A robot arm is clamped to a 90 mm square post, whose corners are rounded to 9 mm, between two steel plates, 295 mm long along the post and 235 mm wide, and this part stands on a plate's inner face beside the post, to stiffen the plate lengthwise and to stop it from turning on the post. Seen from the post's axis, its near face must lie 45.5 mm out, the arm's screw heads begin 75 mm out, and the opposite plate, 90 mm away, carries the same part facing it. The arm's first axis can twist the plate with 459 N m about its normal. There are two on each plate, so 160 a year.

A plain strip on edge is enough: 270 x 34 x 8 mm, laser-cut from S235 and welded to the plate along its long edge.

Length gives the lever against twisting. Over 270 mm, 459 N m becomes 1.7 kN at the ends. If that presses on the rib's tip and only 60 mm of its length carries it, the root sees 1,700 x 34 / (60 x 8² / 6) = 90 MPa, well under the steel's 235. The plate is 25 mm longer than the rib, so the weld can run round both ends. It must run along the near face too, which the load pulls open: a 4 mm fillet fits there, beside the post's rounded corner.

The height of 34 mm stiffens the plate, and leaves 22 mm between facing ribs, so the clamp always closes on the post first. With 8 mm of thickness the outer face lies 53.5 mm out, clear of the screw heads. The two free corners are rounded to 4 mm.

The part in build123d (millimetres):

```python
"""Bracket rib, drawn lying flat: y = 0 is the edge that is welded to the plate, x = 0 its middle, and z runs through the thickness."""

from build123d import *

CHEEK_T = 8
RIB_LENGTH = 270
RIB_HEIGHT = 34


def machined(blank, cuts):
    """The blank with its machined features, one after the other."""
    with BuildPart() as piece:
        add(blank)
        for cut in cuts:
            add(cut.solids(), mode=Mode.SUBTRACT)
    return piece.part


def oblong(x0, x1, y0, y1):
    return [(x0, y0), (x1, y0), (x1, y1), (x0, y1)]


outline = oblong(-RIB_LENGTH / 2, RIB_LENGTH / 2, 0, RIB_HEIGHT)
radius = (0, 0, 4, 4)
thickness = CHEEK_T
holes = {}
windows = ()
cuts = ()

with BuildPart() as piece:
    with BuildSketch() as flat:
        Polygon(*outline, align=None)
        for corner, r in zip(outline, radius if isinstance(radius, tuple) else [radius] * len(outline)):
            if r:
                fillet(flat.vertices().sort_by_distance(corner)[0], r)
        for window in windows:
            shape = Face(Wire.make_polygon(window))
            add(shape.fillet_2d(2, shape.vertices()), mode=Mode.SUBTRACT)
        for d, points in holes.items():
            with Locations(*points):
                Circle(d / 2, mode=Mode.SUBTRACT)
    extrude(amount=thickness, dir=(0, 0, 1))

result = machined(piece.part, cuts)
```
